A 60 mm pin joins two hydraulic rods to the levers of a grapple's shell. Friction in the joint tries to turn the pin in its lever, which would wear the lever's bore. This part stops it.

- Datum: the pin's axis, on the lever's outer face.
- A tab welded to the pin lies flat on that face. It is 12 mm thick and round, of 43 mm radius, with a tongue 32 mm wide that reaches 58 mm from the axis.
- The lever's face is free to 100 mm from the axis and 45 mm to each side of the tongue's line.
- A frame plate passes 20 mm off the face.
- Friction torque: up to 1.7 kNm. Two cross pins share it.
- The pin must still draw out along its axis.
- 150 a year.

Holding the tongue on both sides while leaving it free along the axis means a U, open toward the pin. It is laser-cut from 12 mm S355, as thick as the tab, and welded to the lever. That stays 8 mm clear of the passing frame plate.

The slot is 33 mm wide and ends at 59 mm, so the tongue has 0.5 mm at each side and 1 mm at its end. The pin slides in along its axis, tab and all.

If the keeper took the whole torque, 1,700 Nm at 49 mm is 35 kN. Over about 12 x 12 mm of contact that is 240 MPa, below the steel's yield. The arms are 17.5 mm wide, and welds along them keep them from bending open. The outer corners are rounded to 16 mm.

CAD program (build123d, mm):

```python
"""Upper keeper."""

from build123d import *

TONGUE_R = 58
TONGUE_W = 32
UPPER_TAB_T = 12
KEEPER_FROM, KEEPER_TO, KEEPER_W = 43, 88, 68
thickness = UPPER_TAB_T

with BuildPart() as part:
    with BuildSketch() as sketch:
        with Locations(((KEEPER_FROM + KEEPER_TO) / 2, 0)):
            Rectangle(KEEPER_TO - KEEPER_FROM, KEEPER_W)
        fillet(sketch.vertices().group_by(Axis.X)[-1], TONGUE_W / 2)
        RectangleRounded(2 * TONGUE_R + 2, TONGUE_W + 1, 3, mode=Mode.SUBTRACT)
    extrude(amount=thickness)

result = part.part
```
